This part closes the top of a robot station's steel column, a 200 x 200 mm tube with 24 mm corner radii and 12 mm walls, and gives the arm its mounting face. On the column's axis, the arm's foot is 240 mm across and is held by eight M10 x 25 screws through a 12 mm flange, on a 210 mm circle starting at 22.5°, and located by two 8 mm dowels at 0° and 180° on that circle; the cabinet roof round it has a 298 mm opening, closed by a seal made for a 4 mm gap. The arm tilts the joint with up to 1,147 Nm, an 8 mm power lead, a 3 mm signal lead and a 10 mm air hose hang down the middle without rubbing, and 300 stations are made yearly.

The face must be flat for the arm, yet the part has to be joined to a column, and welding distorts it. So a ring is cut by laser from 25 mm S235 plate and welded on first. Then it is ground to 24.5 mm, tapped and reamed, which gives face and dowels their accuracy last.

The outside is 290 mm, which leaves the seal its 4 mm gap. It also passes the column's corners, 263 mm across, by 13 mm all round: room for the weld.

The most loaded screw sees 4 x 1,147 / (8 x 0.21) = 2.7 kN. The screws reach 13 mm into threads 16 mm deep. These are blind, because they lie over the column's wall. The dowel holes are 16 mm deep as well. An 80 mm bore lets the leads and the hose hang clear of its edge.

The part in CadQuery (millimetres):

```python
"""Arm plate."""

import cadquery as cq

FOOT_PCD = 210
FOOT_BOLTS = 8
ARM_PLATE_D, ARM_PLATE_T, ARM_PLATE_BORE = 290, 24.5, 80
PITCH = {3: 0.5, 4: 0.7, 5: 0.8, 6: 1, 8: 1.25, 10: 1.5, 12: 1.75}


def drilled_depth(d, depth):
    """How deep the tap drill goes for a blind thread."""
    return depth + 2 * PITCH[d]


def tapped(places, d, depth):
    """Blind threads at their major diameter, with the tap drill's run-out below."""
    return places.cboreHole(d - PITCH[d], d, depth, drilled_depth(d, depth))


plate = (
    cq.Workplane("XY")
    .circle(ARM_PLATE_D / 2)
    .circle(ARM_PLATE_BORE / 2)
    .extrude(ARM_PLATE_T)
)
plate = tapped(
    plate.faces(">Z").workplane(origin=(0, 0, ARM_PLATE_T))
    .polarArray(FOOT_PCD / 2, 180 / FOOT_BOLTS, 360, FOOT_BOLTS),
    10, 16,
)
plate = (
    plate.faces(">Z").workplane(origin=(0, 0, ARM_PLATE_T))
    .polarArray(FOOT_PCD / 2, 0, 360, 2)
    .hole(8, 16)
)

result = plate
```
